- Carries one finger of an air gripper; slides 10 mm outward to open. Datum, jaw closed: gripper centre x = 0, finger face z = 0, z up.
- Housing channel, ending at x 60: 18 wide, roof z 22.6. Three grooves a side, 25 across, at z 7.6, 13.7 and 19.8; 2.1 wide at the bottom, 15° flanks.
- Driving T-hook, pushing and pulling: flange 14 wide, 4 thick; web 7 wide, 3.5 long behind it, on a wedge 14 wide; all 6.4 high. It leans outward 35.5° from z, outer face through x 16, z 16 at its foot, and sinks 14 mm.
- Fixed plate underneath to x 16.5, z 1.7.
- Fingers: M6 at x 23.5 and 43.5, 10 mm sleeves 2.5 deep.
- Switch target on the back, settable from x 32 to 46.5: 6 long, foot 11.7 x 1.7, neck 8.7 wide, 5.9 high.
- 435 N closing at 32 mm below the face, 290 N at 145 mm; 465 N opening.
- Greased once. 600 a year.

The long finger rules. Its load acts 145 + 13.7 = 159 mm below the middle rib: 290 N x 159 mm = 46 N·m. I make the jaw 49 mm long, from x 0.5 to 49.5, so that it stays inside the channel when open. Its six rib flanks then peak at about 7 MPa.

The ribs run with 0.04 mm play a side, which calls for grinding. So the jaw is milled from 16MnCr5 with stock on the sliding faces, case hardened and ground. A 0.2 mm relief at the rib roots lets the wheel run out and holds grease.

The oblique T-slot has 0.05 mm play on the hook. Opening pushes on the slot's outer face; closing pulls on two lips 3.25 mm thick. Below z 6.9 the jaw's inner end cuts them thinner, down to 0.7 mm at the mouth. With the jaw open the hook reaches up to z 8.4. Half the piston's 1,045 N presses it on the lips with 522 / (sin 35.5° + 0.1 cos 35.5°) = 790 N at friction 0.1; the ribs' friction takes its part before the finger gets 435 N. If the full lip above z 6.9, 1.9 mm along the slot, took it all alone, it would bend at 395 N x 1.85 mm / (1.9 x 3.25² / 6 mm³) = about 220 MPa, which the steel bears easily. A 0.4 mm lead-in at its mouth helps the hook enter.

The inner underside is stepped up 2 mm to pass over the fixed plate. The back has a T-slot for the switch target, open at the outer end. Its floor at z 16 leaves about 2 mm above the tip of the M6 drilling.

The part in CadQuery (millimetres):

```python
"""Base jaw."""

import cadquery as cq
from math import atan2, cos, degrees, radians, sin, tan

SIDES = (1, -1)
G18 = 9.73  # G1/8 pipe thread, ISO 228
PITCH = {2: 0.4, 2.5: 0.45, 3: 0.5, 4: 0.7, 5: 0.8, 6: 1.0, G18: 0.907}
TAP_DRILL = {2.5: 2.05, 3: 2.5, 4: 3.3, 5: 4.2, 6: 5.0, G18: 8.8}
DRILL_POINT = 140
LEAD, EDGE = 0.3, 0.3  # lead-in of holes, break of edges
SLEEVE_SEAT = 2.5
CORE_W, RIBS_W, ROOF_Z = 18, 25, 22.6
RIB_Z, RIB_PITCH, RIBS, RIB_TIP, FLANK = 7.6, 6.1, 3, 2.1, 15
FLANK_PLAY, JAW_PLAY = 0.04, 0.15  # a side
ROOT_RELIEF = 0.2  # run-out for the grinding wheel, which also holds grease
GUIDE_LEAD = 0.4  # lead-in at the channel's mouths, the jaws' inner ends, their T-slots and the hooks' tips
JAW_STROKE, JAW_END_X, JAW_PAD_X = 10, 49.5, 17.5
JAW_START_X, JAW_STEP = 0.5, 2
FINGER_X, FINGER_PITCH, FINGER_SEAT_D = 23.5, 20, 10
FINGER_THREAD = 11
CAM_SLOT_X, CAM_FLOOR_Z, CAM_NECK_W, CAM_FOOT_W, CAM_LIP_Z = 29, 16, 9, 12, 18
PISTON_STROKE = 14
SLOPE = degrees(atan2(JAW_STROKE, PISTON_STROKE))
WEDGE_Z = 16
WEDGE_W = 14
WEDGE_D = 40
WEDGE_TOE = 16
HOOK_T, LIP_T, WEB_W, HOOK_PLAY, HOOK_SIDE_PLAY = 4, 3.5, 7, 0.05, 0.2
MOUTH_X = WEDGE_TOE - (WEDGE_Z - JAW_STEP) * tan(radians(SLOPE)) + HOOK_PLAY / cos(radians(SLOPE))
FINGER_SPOTS = [(FINGER_X + k * FINGER_PITCH, 0, 0) for k in range(2)]


def drilled_depth(d, thread):
    """A tap drill goes two pitches past the thread."""
    return thread + 2 * PITCH[d]


def level(z):
    return cq.Workplane("XY", origin=(0, 0, z))


def guide_points(flank=0.0, play=0.0):
    """The toothed section as (y, z) corners: the channel's, or with play the jaw's."""
    root, tip, half = CORE_W / 2 - play, RIBS_W / 2 - play, []
    at_root, at_tip = (RIB_TIP / 2 + (RIBS_W / 2 - y) * tan(radians(FLANK)) - flank / cos(radians(FLANK)) for y in (root, tip))
    for k in range(RIBS):
        z = RIB_Z + k * RIB_PITCH
        half += [(root, z - at_root), (tip, z - at_tip), (tip, z + at_tip), (root, z + at_root)]
    half = [(root, 0), *half, (root, ROOF_Z - play)]
    return half + [(-y, z) for y, z in reversed(half)]


def rib_roots():
    """The heights between which the jaw is cut down to its core: under, between and over the ribs."""
    half = [z for _, z in guide_points(FLANK_PLAY, JAW_PLAY)[:2 + 4 * RIBS]]
    return [(low - ROOT_RELIEF, high + ROOT_RELIEF) for low, high in zip(half[0::4], half[1::4])]


def slope_plane(z=0.0, side=1):
    """Square to a hook's slope: x across the wedge, y into it from the sloping face, z up the slope."""
    return cq.Plane(
        origin=(side * WEDGE_TOE, 0, z),
        xDir=(0, side, 0),
        normal=(side * sin(radians(SLOPE)), 0, cos(radians(SLOPE))),
    )


def band(workplane, x0, x1, y0, y1):
    return workplane.moveTo((x0 + x1) / 2, (y0 + y1) / 2).rect(abs(x1 - x0), abs(y1 - y0))


def cam_slot(width):
    end = JAW_END_X + 1
    return level(CAM_FLOOR_Z).moveTo((CAM_SLOT_X + end) / 2, 0).slot2D(end - CAM_SLOT_X + width, width)


def hook_mouth(workplane, grow=0.0):
    """Where the hook enters the jaw's underside."""
    half = WEDGE_W / 2 + HOOK_SIDE_PLAY + grow
    return band(workplane, -JAW_STEP, MOUTH_X + grow, -half, half)


wide, narrow = WEDGE_W / 2 + HOOK_SIDE_PLAY, WEB_W / 2 + HOOK_SIDE_PLAY

jaw = (
    cq.Workplane("YZ", origin=(JAW_START_X + GUIDE_LEAD, 0, 0))
    .polyline(guide_points(FLANK_PLAY, JAW_PLAY))
    .close()
    .extrude(JAW_END_X - JAW_START_X - GUIDE_LEAD)
)
inner_end = (
    cq.Workplane("YZ", origin=(JAW_START_X + GUIDE_LEAD, 0, 0))
    .polyline(guide_points(FLANK_PLAY, JAW_PLAY))
    .close()
    .copyWorkplane(cq.Workplane("YZ", origin=(JAW_START_X, 0, 0)))
    .polyline(guide_points(FLANK_PLAY + GUIDE_LEAD, JAW_PLAY + GUIDE_LEAD))
    .close()
    .loft(ruled=True)
)
jaw = jaw.union(inner_end)
for s in SIDES:
    for low, high in rib_roots():
        jaw = jaw.cut(band(cq.Workplane("YZ"), s * (CORE_W / 2 - JAW_PLAY), s * RIBS_W, low, high).extrude(JAW_END_X))
jaw = jaw.cut(band(level(0), 0, JAW_PAD_X, -CORE_W, CORE_W).extrude(JAW_STEP))
jaw = jaw.faces("<Z").edges().chamfer(EDGE)

# Oblique T-slot for the wedge's hook, with a lead-in from below
slope = slope_plane(WEDGE_Z)
hook_slot = band(cq.Workplane(slope), -wide, wide, -HOOK_PLAY, ROOF_Z).extrude(WEDGE_D, both=True)
for s in SIDES:
    hook_slot = hook_slot.cut(
        band(cq.Workplane(slope), s * narrow, s * wide, HOOK_T + HOOK_PLAY, HOOK_T + LIP_T - HOOK_SIDE_PLAY)
        .extrude(WEDGE_D, both=True)
    )
jaw = jaw.cut(hook_slot)
mouth = hook_mouth(level(JAW_STEP + GUIDE_LEAD)).copyWorkplane(level(JAW_STEP))
jaw = jaw.cut(hook_mouth(mouth, GUIDE_LEAD).loft(ruled=True))

# Finger face: M6 with seats for 10 mm centring sleeves
seat_r, thread_r, drill_r = FINGER_SEAT_D / 2, 6 / 2, TAP_DRILL[6] / 2
drilled = drilled_depth(6, FINGER_THREAD)
finger_hole = (
    cq.Workplane("XZ")
    .polyline([
        (0, 0),
        (seat_r + LEAD, 0),
        (seat_r, LEAD),
        (seat_r, SLEEVE_SEAT),
        (thread_r, SLEEVE_SEAT),
        (thread_r, FINGER_THREAD),
        (drill_r, FINGER_THREAD),
        (drill_r, drilled),
        (0, drilled + drill_r / tan(radians(DRILL_POINT / 2))),
    ])
    .close()
    .revolve(360, (0, 0, 0), (0, 1, 0))
)
for spot in FINGER_SPOTS:
    jaw = jaw.cut(finger_hole.translate(spot))

# T-slot for the switching cam
jaw = jaw.cut(cam_slot(CAM_NECK_W).extrude(ROOF_Z))
jaw = jaw.cut(cam_slot(CAM_FOOT_W).extrude(CAM_LIP_Z - CAM_FLOOR_Z))

result = jaw
```
